Design the left wall of a flail mower's cutting head, 200 a year; it carries one end of a rotor with a 350 mm knife circle and takes stones and scrub. From the rotor's axis, the 73 mm pivot tube lies 322 mm behind and 60 below, the front flap's M12 pivot 70 ahead and 135 above, its 15.9 mm stop pin 182 ahead and 124 above, a belt tensioner's M12 screw 100 behind and 68 below, an actuator's 16 mm stud 202 behind and 94 above, an 8 mm chain rod 106 behind and 203 below, and M10 skid screws 68 behind and 188 below, 141 ahead and 50 below, and 236 ahead and 114 above. The wall closes the end of a 3 mm sheet hood, whose outer corners lie 115 behind and 213 below, 156 behind and 124 below, 210 behind and 100 below, 224 behind and 99 above, 4 behind and 217 above, and 142 ahead and 181 above. It is also the back of the belt's case, which is 108 mm in radius round the rotor's axis and 100 round the pivot tube. The rotor's bearing unit has a 100 mm spigot and four M12 screws on a 120 mm circle; the finished rotor, with 40 mm journals, must go in from below, and a belt outside the wall pulls with 2.6 kN.

One plate should hold rotor and pivot tube, because it then fixes the belt's centre distance of 328 mm by itself. I cut it from 6.35 mm S235 and weld it to hood and tube. Its rear lobe, 112 mm in radius round the tube, also closes the back of the belt's case.

The rotor is longer than the head is wide, so a 46 mm slot runs from the bearing's bore down and forward through the lower edge, and lets the 40 mm journal in sideways. It lies midway between two bearing screws and leaves nearly 13 mm of metal beside each hole. The bearing unit then bridges the slot's mouth, and the skid covers the rest.

Between bore and screw holes only 3 mm remains, which the bearing unit dictates; its flange clamps that zone. The laser cuts pilot holes there and at the flap's pivot. They hold the plate while its edges are chamfered, and are then drilled out in a jig to match the screws. They don't line up the rotor, for the screws have 0.75 mm of play all round in them; the bores do, which leave the bearing units' spigots only 0.2 mm. A bar through the bores of both walls must therefore hold them in line while they are welded to the hood. A 26 mm lifting eye is cut in the upper edge.

The part in build123d (millimetres):

```python
"""Left side plate. Reaches back round the pivot tube, as the back of the belt case.

Places are (y, z) from the mower's origin, not the rotor's axis, which lies at (-842, 420); -y is ahead and +z is up. x = 0 is the face toward the hood.
"""

import math
from build123d import *

HEAVY = 6.35
CLEAR = {3: 3.4, 4: 4.5, 5: 5.5, 6: 6.6, 8: 9, 10: 11, 12: 13.5}
PIVOT = (-520, 360)
ROTOR = (-842, 420)
FLAP = (-912, 555)
LEFT_TENSIONER = (-742, 352)
PIVOT_TUBE_D = 73.025
HEAD_EYE = (-728, 605)
SKID_BOLTS = ((-774, 232), (-983, 370), (-1078, 534))
FLANGE_SPIGOT = 100
FLANGE_BOLT_R = 60
FLANGE_ANGLE = 80
SLOT_ANGLE = -55
SLOT_W = 46
REAR_ROD = (-736, 217)
FLAP_HEEL = (-1010, 590, 40)
STOP_D = 15.875
STOP_ANGLE = -73
ROD_HOLE = 8.5
ACTUATOR_BASE = (-640, 514)
STUD_SPIGOT = 16


def polar(centre, r, angle):
    """The point (y, z) at r from centre, angle degrees above straight ahead."""
    return centre[0] - r * math.cos(math.radians(angle)), centre[1] + r * math.sin(math.radians(angle))


def outline(points):
    """A face from its corners (u, v), or (u, v, radius) where a corner is round."""
    corners, ends, edges = [Vector(*p[:2]) for p in points], [], []
    for k, (point, here) in enumerate(zip(points, corners)):
        back, on = (corners[k - 1] - here).normalized(), (corners[(k + 1) % len(points)] - here).normalized()
        r, half = point[2] if len(point) > 2 else 0, math.radians(back.get_angle(on)) / 2
        ends.append((here + back * r / math.tan(half), here + on * r / math.tan(half)))
        if r:
            edges.append(Edge.make_three_point_arc(ends[k][0], here + (back + on).normalized() * (r / math.sin(half) - r), ends[k][1]))
    edges += [Edge.make_line(a[1], b[0]) for a, b in zip(ends, ends[1:] + ends[:1]) if (a[1] - b[0]).length > 1e-6]
    return Face(Wire(edges))


def wrap(circles, grow=0):
    """The line of a belt round circles (u, v, radius), taken anticlockwise; a negative radius is passed on its other side."""
    rounds = [(Vector(u, v), r + grow) for u, v, r in circles]
    runs = [math.atan2((b - a).Y, (b - a).X) + math.asin((ra - rb) / (b - a).length) for (a, ra), (b, rb) in zip(rounds, rounds[1:] + rounds[:1])]
    touch = lambda k, heading: rounds[k][0] + Vector(math.sin(heading), -math.cos(heading)) * rounds[k][1]
    edges = []
    for k, run in enumerate(runs):
        turned = (run - runs[k - 1]) % math.copysign(math.tau, rounds[k][1])
        edges.append(Edge.make_line(touch(k - 1, runs[k - 1]), touch(k, runs[k - 1])))
        edges.append(Edge.make_three_point_arc(touch(k, runs[k - 1]), touch(k, run - turned / 2), touch(k, run)))
    return Wire(edges)


def holes(d, *centres):
    """Round holes in the open sketch."""
    with Locations(*centres):
        Circle(d / 2, mode=Mode.SUBTRACT)


FLANGE_BOLTS = [polar(ROTOR, FLANGE_BOLT_R, FLANGE_ANGLE + 90 * k) for k in range(4)]
FLAP_STOP = polar(FLAP_HEEL, FLAP_HEEL[2] + STOP_D / 2, STOP_ANGLE)


def side_plate(rear):
    """rear: the corners between the hood's lower and upper rear edges."""
    with BuildSketch(Plane.YZ) as plate:
        front = [(-665, 562, 40), (-712, 627, 22), (-800, 624, 40), (-838, 644, 8), (-1072, 581, 30), (-1094, 568, 10), (-1094, 508, 30), (-996, 332, 40), (-890, 240, 220), (-772, 211, 12), (-748, 199, 8), (-718, 199, 8), (-680, 291, 20)]
        add(outline(front + rear))
        holes(26, HEAD_EYE)
        holes(FLANGE_SPIGOT + 0.4, ROTOR)
        with Locations(polar(ROTOR, 130, SLOT_ANGLE)):
            Rectangle(200, SLOT_W, rotation=-SLOT_ANGLE, mode=Mode.SUBTRACT)  # lets the rotor in
        holes(CLEAR[12], *FLANGE_BOLTS, FLAP)
        holes(CLEAR[10], *SKID_BOLTS)
        holes(ROD_HOLE, REAR_ROD)
        holes(STOP_D + 0.3, FLAP_STOP)
    return plate.sketch_local


with BuildPart() as plate:
    with BuildSketch(Plane.YZ):
        add(side_plate([(-621, 282), (-608, 521)]))
        add(Face(wrap([(*PIVOT, 112), (-640, 470, 50), (-660, 330, 50)])))
        holes(PIVOT_TUBE_D + 0.4, PIVOT)
        holes(CLEAR[12], LEFT_TENSIONER)
        holes(STUD_SPIGOT + 0.3, ACTUATOR_BASE)
    extrude(amount=HEAVY)

result = plate.part
```
